Back cover for a console drawer's folding screen. Shut, it is the unit's top and also its front: a hollow bar with handle and lock. x from the centre, y from the rack face, z from the underside; the top may reach z 43.5.

It closes a screen shell whose side walls have inner faces at x ±199.8 and M3 countersunk holes at y 45, 165, 285, z 36.5. Hinge leaves lie on those same faces from y 296 back, and behind y 371 need everything outside x ±196.5. The shell closes the bar's rear at y 21.

Beside the bar, fixed chassis cheeks stand at x ±213. The handle's pocket body is 100 × 22 at z 22.75, with two 6 mm bosses at x ±57, z 12.75. The lock, 16 mm across with 14 mm flats, sits at x 196, z 22.75; its 2 mm cam, 10 wide, turns at y 13.3 to 15.3 from upright to pointing out past the bar's right end. A harness enters at the rear between x −50 and 110, below the hinge axis at z 33.5.

Need: 3,000 a year. The whole drawer is pulled out by this bar.

Making back and bar from one sheet takes the hand's pull straight into the lid, with no joint between. It is 1.0 mm DC01 steel: turret-punched, bent, brushed and powder coated.

The bar is 418 wide, from y 2 to 21 and down to z 2, with its ends folded round. That leaves 4 mm to the cheeks. The handle opening is 101.5 × 23.5, so fingers in the pocket pull on the steel edge behind the face. The lock hole has flats, 14.3 across, to stop the barrel turning. A 4 mm slot in the right end lets the cam swing out with 1 mm on each face.

Along the sides, short flanges go inside the shell's walls and carry M3 collars, tapped in the sheet, so no loose nuts are needed in the closed lid. They end at y 292, before the hinge leaves. From y 23 to 371 the back is 399.0 across, 0.3 a side less than the space between the walls. At the full 399.6 it would not slip in: the powder on both parts, four coats of about 0.07, would make it some 0.3 too wide. The play leaves about 0.15 a side after painting, which the screws draw shut.

The rear edge folds down as a wall. It is cut away for 172 mm below z 33.5, which gives the harness room to twist as the lid turns.

The model, in CadQuery:

```python
"""Lid cover. The lid's back, folded round into the front bar."""

import cadquery as cq

HEIGHT = 43.5
THIN = 1
STOUT = 2
BREAK = 0.25  # cut edges that a hand meets are broken so far
ROOT = 0.7  # radius of the inside corners in mouldings with walls of 1.5
LID_X = 200.8
LID_PLAY = 0.3  # play a side between the shell's walls, before paint
LID_FACE = 22
LID_FOOT = 401
LID_NOTCH = (196.3, 371)
BAR_X, BAR_Y, BAR_Z = 209, (2, 21), 2
BAR_MID = (BAR_Z + HEIGHT) / 2
LID_SCREWS = (45, 165, 285)
LID_SCREW_Z = 36.5
HARNESS_SLOT = (-56, 116)
POCKET = (97, 19)
HANDLE_WALL = 1.5
HANDLE_BOSSES = ((-57, -10), (57, -10))
HANDLE_HOLE = [v + 2 * (HANDLE_WALL + ROOT + 0.05) for v in POCKET]
LOCK_X, LOCK_HOLE = 196, (16.3, 14.3)
CAM_Y = 13.3
HINGE_Z = 33.5


def about(middle, size):
    return middle - size / 2, middle + size / 2


def block(x, y, z):
    return cq.Workplane(origin=(x[0], y[0], z[0])).box(x[1] - x[0], y[1] - y[0], z[1] - z[0], centered=False)


def fold(outside, inside, bends):
    """Bent sheet: what lies between two blocks, rounded at the bends."""
    return block(*outside).edges(bends).fillet(2 * THIN).cut(block(*inside).edges(bends).fillet(THIN))


def brushed(sheet):
    """The piece with its cut edges broken along both faces of the sheet, through every bend; round holes stay square."""
    beside = [(face, face.Edges()) for face in sheet.Faces()]
    skin, arrises = sorted(sheet.Faces(), key=lambda f: f.Area())[-2:], []
    for face in skin:
        for edge in face.Edges():
            if edge.IsClosed():
                continue
            other = next(f for f, edges in beside if not f.isSame(face) and any(edge.isSame(e) for e in edges))
            start, middle, stop = edge.positions([0, 0.5, 1])
            normal = face.normalAt(start)
            if normal.dot(other.normalAt(start)) > 0.99:
                if not any(other.isSame(f) for f in skin):
                    skin.append(other)
                continue
            if edge.geomType() == "LINE":
                path = cq.Edge.makeLine(start, stop)
            else:
                path = cq.Edge.makeThreePointArc(start, middle, stop)
            corner = cq.Workplane(cq.Plane(start, normal, path.tangentAt(0)))
            arrises.append(corner.polygon(4, 2 * BREAK).sweep(path).val())
    return sheet.cut(*arrises).clean()


x, (front, rear), top, end = LID_X - THIN - LID_PLAY, BAR_Y, (HEIGHT - THIN, HEIGHT), LID_SCREWS[-1] + 7

# the front bar
width = (2.5 - BAR_X, BAR_X - 2.5)
cover = fold(
    (width, (front, rear), (BAR_Z, HEIGHT)),
    (width, (front + THIN, rear), (BAR_Z + THIN, HEIGHT - THIN)),
    "|X and <Y",
)
for z in (top, (BAR_Z, BAR_Z + THIN)):
    cover = cover.union(block((-BAR_X, BAR_X), (front + 2 * THIN + 0.5, rear), z))
z = (BAR_Z + 2 * THIN, HEIGHT - 2 * THIN)
cover = cover.union(
    fold(
        ((-BAR_X, BAR_X), (front, rear), z),
        ((THIN - BAR_X, BAR_X - THIN), (front + THIN, rear), z),
        "|Z and <Y",
    )
)

# the lid's back, with its foot and sides
width, foot = (-LID_NOTCH[0], LID_NOTCH[0]), LID_FACE + THIN + 0.3
cover = cover.union(
    fold(
        (width, (rear, LID_FOOT), (foot, HEIGHT)),
        (width, (rear, LID_FOOT - THIN), (foot, HEIGHT - THIN)),
        "|X and >Y and >Z",
    )
)
cover = cover.union(
    fold(
        ((-x, x), (rear + 2, end), (LID_SCREW_Z - 4.5, HEIGHT)),
        ((THIN - x, x - THIN), (rear + 2, end), (LID_SCREW_Z - 4.5, HEIGHT - THIN)),
        "|Y and >Z",
    )
)
cover = cover.union(block((-x, x), (end + 2, LID_NOTCH[1]), top))

# the harness slot
for v in HARNESS_SLOT:
    cover = cover.cut(block(about(v, 2), (LID_FOOT - 3, LID_FOOT), (0, HEIGHT)))
cover = cover.cut(block(HARNESS_SLOT, (LID_FOOT - THIN, LID_FOOT), (0, HINGE_Z)))

# tapped collars, drawn through the sheet
for s in (-1, 1):
    screws = cq.Workplane("YZ", origin=(s * x, 0, 0)).pushPoints([(v, LID_SCREW_Z) for v in LID_SCREWS])
    cover = cover.union(screws.circle((3 + THIN) / 2).extrude(-s * (THIN + 1)))
    screws = cq.Workplane("YZ", origin=(s * x, 0, 0)).pushPoints([(v, LID_SCREW_Z) for v in LID_SCREWS])
    cover = cover.cut(screws.circle(3 / 2).extrude(-s * (THIN + 2)))

# the handle, the lock and its cam
cover = cover.cut(block(about(0, HANDLE_HOLE[0]), (front, front + THIN), about(BAR_MID, HANDLE_HOLE[1])))
cover = cover.cut(
    cq.Workplane("XZ", origin=(0, front, BAR_MID)).pushPoints(HANDLE_BOSSES).circle(6.8 / 2).extrude(-THIN)
)
d, flats = LOCK_HOLE
lock = cq.Workplane("XZ", origin=(LOCK_X, front, BAR_MID)).circle(d / 2).extrude(-THIN)
lock = lock.intersect(cq.Workplane("XZ", origin=(LOCK_X, front, BAR_MID)).rect(flats, 2 * d).extrude(-THIN))
cover = cover.cut(lock)
cover = cover.cut(block((BAR_X - THIN, BAR_X), about(CAM_Y + STOUT / 2, 4), (BAR_MID - 7, BAR_MID + 16)))

result = cq.Workplane(obj=brushed(cover.val()))
```
